An exoskeleton's arm swings on a steel stem in the end of its shoulder tube. Design the bearing between them. Quantity: two a year.

Distances run along the tube from the shoulder pin.

- Tube: 28 mm outside, 25 mm bore, end face at 30 mm.
- Stem: 15.95 mm in diameter, from 28 to 72 mm, with a 22 mm shoulder that bears at 28 mm.
- A hardened pin, 6 × 24 mm, sits across the stem at 62 mm. It must keep the stem in and allow 56° of turn each way from the middle.
- An M10 × 1 indexing plunger enters through the tube at 42 mm. Its 6 mm pin locks the stem at mid-travel, where the cross pin lies parallel to it.
- An M6 bolt crosses the tube at 80 mm, parallel to the plunger.
- Torque at the lock or stops: 30 N m.
- Slow hand motion, greased, indoors.

A slow, greased steel stem runs well in phosphor bronze, and everything round can be turned from one bar. The outside is 24.8 mm to slide into the tube, with a 28 mm collar that seats on its end and takes the stem's shoulder.

Two slots, 6.2 mm wide, let the cross pin turn 56° each way. Their ends stop the arm and their sides keep the stem from pulling out. Two webs remain between the slots and join the front of the bush to its tail.

The plunger screws into the bush itself, so the lock doesn't rely on thread in a 1.5 mm tube wall.

Beyond the stem the bore opens to 20 mm, and the M6 bolt passes there without touching the stem. The bolt takes the torque into the tube: 30 N m over 22.4 mm is 1.34 kN a side, which on a 2.4 mm wall makes 93 MPa in bearing.

CAD program (FreeCAD, mm):

```python
"""Shoulder bush."""

import math
import FreeCAD as App
import Part
from FreeCAD import Vector

LEFT, RIGHT = -1, 1
HAND = {LEFT: "left", RIGHT: "right"}
TUBE = 28
NECK = 28
COLLAR = 2
TUBE_END = NECK + COLLAR
STEM = 16
STEM_END = 72
STOP_AT = 62
STOP_SLOT = 6.2
SWIVEL_BUSH = 24.8
BUSH_END, BUSH_TAIL_BORE, BUSH_BOLT_AT, BUSH_BOLT_HOLE = 88, 20, 80, 6.1  # an M6 bolt through tube and bush, beyond the stem, holds and clocks the bush
SHOULDER_TRAVEL = 56
PLUNGER_AT = 42
PLUNGER_THREAD = 10
PLUNGER_PIN = 6
X = Vector(1, 0, 0)
Z = Vector(0, 0, 1)


def cos(degrees):
    return math.cos(math.radians(degrees))


def drilled(holes):
    """Cutters for holes given as (mouth, direction, diameter, depth)."""
    return [Part.makeCylinder(d / 2, depth, at, along) for at, along, d, depth in holes]


def cross_hole(z, toward, d, across=TUBE):
    """A hole right through a tube or a stem that lies along z."""
    return (toward * (across / 2) + Z * z, -toward, d, across)


def lead_in(d, end, size=0.8):
    return [(d / 2, end - size), (d / 2 - size, end)]


SWIVEL_BUSH_OUTSIDE = [(TUBE / 2, NECK), (TUBE / 2, TUBE_END), (SWIVEL_BUSH / 2, TUBE_END), *lead_in(SWIVEL_BUSH, BUSH_END)]
BUSH_TAIL = STEM_END + 1
BUSH_BOLT = cross_hole(BUSH_BOLT_AT, X, BUSH_BOLT_HOLE, SWIVEL_BUSH)
PLUNGER_SEAT = (Vector(SWIVEL_BUSH / 2, 0, PLUNGER_AT), -X, PLUNGER_THREAD, SWIVEL_BUSH / 2 - PLUNGER_PIN)
SHOULDER_SLOT_FLOOR = round(STEM / 2 * cos(SHOULDER_TRAVEL) + 0.3, 1)


def slot_ends(travel):
    """Two holes across the bush, in which the stop pin lies at the ends of its travel."""
    return [cross_hole(STOP_AT, App.Rotation(Z, s * travel).multVec(X), STOP_SLOT, SWIVEL_BUSH) for s in HAND]


def swivel_bush(travel):
    profile = [*SWIVEL_BUSH_OUTSIDE, (BUSH_TAIL_BORE / 2, BUSH_END), (BUSH_TAIL_BORE / 2, BUSH_TAIL), (STEM / 2, BUSH_TAIL),
               (STEM / 2, NECK + 0.5), (STEM / 2 + 0.5, NECK)]
    points = [Vector(r, 0, z) for r, z in profile]
    face = Part.Face(Part.makePolygon(points + points[:1]))
    bush = face.revolve(Vector(0, 0, 0), Z, 360)
    return bush.cut(drilled([*slot_ends(travel), BUSH_BOLT])).removeSplitter()


part = swivel_bush(SHOULDER_TRAVEL)
slots = [Part.makeBox(TUBE, TUBE, STOP_SLOT,
                      Vector(s * (SHOULDER_SLOT_FLOOR + TUBE / 2) - TUBE / 2, -TUBE / 2, STOP_AT - STOP_SLOT / 2))
         for s in HAND]
part = part.cut(slots).removeSplitter()
part = part.cut(drilled([PLUNGER_SEAT])).removeSplitter()

result = part
Part.show(result)
```
